The idling end of our welding positioner has a three-jaw chuck on a spacer, and this piece joins them. It turns freely, so it transmits no drive torque. It carries up to 1,000 kg, whose weight acts about 138 from the spacer's front face, and it must pass 500 A of welding current from the chuck to the spacer.

Take the spacer's front face as datum. The spacer is 150 across and 69 long, with a 69.96 pilot 7 high and six 17.5 holes on a 100 circle. Behind it, 66 from the datum, is a plate 408 across. M16 screws go through the six holes into the spindle. They are put in from the front, through the chuck's 130 bore, with washers of 28.

The chuck is 400 across. Its rear has a 340 H7 register, 5 deep, and three M16 threads on a 368 circle, 26 deep. Yearly need: 100.

The weight bends the joint with 9.81 × 0.138 = 1.35 kN m. On six screws at 100 that adds 4 × 1.35/(6 × 0.1) = 9 kN to the worst, which an M16 carries easily. A plain steel disc, 25 thick, will do.

The middle stays nearly solid. It has a 70 bore for the spacer's pilot and six 17.5 holes round it. The washers reach 64 from the axis and so just pass the chuck's bore of 65 radius, which lets the chuck come off with its plate.

The chuck's three screws come from behind through plain 17.5 holes. They lie well outside the spacer, with 66 of free space for their heads, so no counterbores are needed.

The front has a register of 339.96, 4 high, cut in one set-up with the bore. S235 ground plate gives the spacer a flat seat. The chuck's seat lies 4 below the plate's front, so it is turned in the same set-up as the register. Both are zinc-plated and never painted, because the current crosses them.

The model, in FreeCAD:

```python
"""Tail chuck plate."""

import math
import FreeCAD as App
import Part
from FreeCAD import Vector

PILOT = 70
FACE_JOINT = ((100, 6, 0), (136, 2, 90))
CHUCK_D = 400
CHUCK_REGISTER = 340
CHUCK_PCD = 368
CHUCK_PLATE_T, CHUCK_PLATE_STEP = 25, 4
CLEAR = {3: 3.4, 4: 4.5, 5: 5.5, 6: 6.6, 8: 9, 10: 11, 12: 13.5, 16: 17.5, 20: 22}
LEAD_IN = 1
FIT = 0.04  # off a pilot that slides into an H7 bore


def polar(r, angle):
    return r * math.cos(math.radians(angle)), r * math.sin(math.radians(angle))


def circle(d, count, start=0):
    """Points on a bolt circle."""
    return [polar(d / 2, start + 360 * k / count) for k in range(count)]


FACE_SCREWS = circle(*FACE_JOINT[0])
CHUCK_SCREWS = circle(CHUCK_PCD, 3)


def turned(outline):
    """A body of revolution about z from its (radius, z) outline."""
    points = [Vector(r, 0, z) for r, z in outline]
    profile = Part.Face(Part.makePolygon(points + points[:1]))
    return Part.makeSolid(profile.revolve(Vector(0, 0, 0), Vector(0, 0, 1), 360))


def seat(d, top, bottom):
    """A bore with a lead-in at its top."""
    r, c = d / 2, LEAD_IN
    return turned([(0, top), (r + c, top), (r, top - c), (r, bottom), (0, bottom)])


def holes(d, points):
    """Drills through the plate's whole thickness."""
    return [Part.makeCylinder(d / 2, CHUCK_PLATE_T + 2, Vector(x, y, -1)) for x, y in points]


CHUCK_SPIGOT = CHUCK_REGISTER - FIT  # for the K11-400's register of H7; the last pass is set to suit each chuck


def chuck_plate():
    rim, r = CHUCK_PLATE_T - CHUCK_PLATE_STEP, CHUCK_SPIGOT / 2
    plate = turned([(0, 0), (CHUCK_D / 2 - LEAD_IN, 0), (CHUCK_D / 2, LEAD_IN), (CHUCK_D / 2, rim), (r, rim), (r, CHUCK_PLATE_T - LEAD_IN), (r - LEAD_IN, CHUCK_PLATE_T), (0, CHUCK_PLATE_T)])
    return plate.cut(holes(CLEAR[16], CHUCK_SCREWS))


plate = chuck_plate()
plate = plate.cut(seat(PILOT, 0, -CHUCK_PLATE_T).rotated(Vector(0, 0, 0), Vector(1, 0, 0), 180))
plate = plate.cut(holes(CLEAR[16], FACE_SCREWS))

result = plate.removeSplitter()
Part.show(result)
```
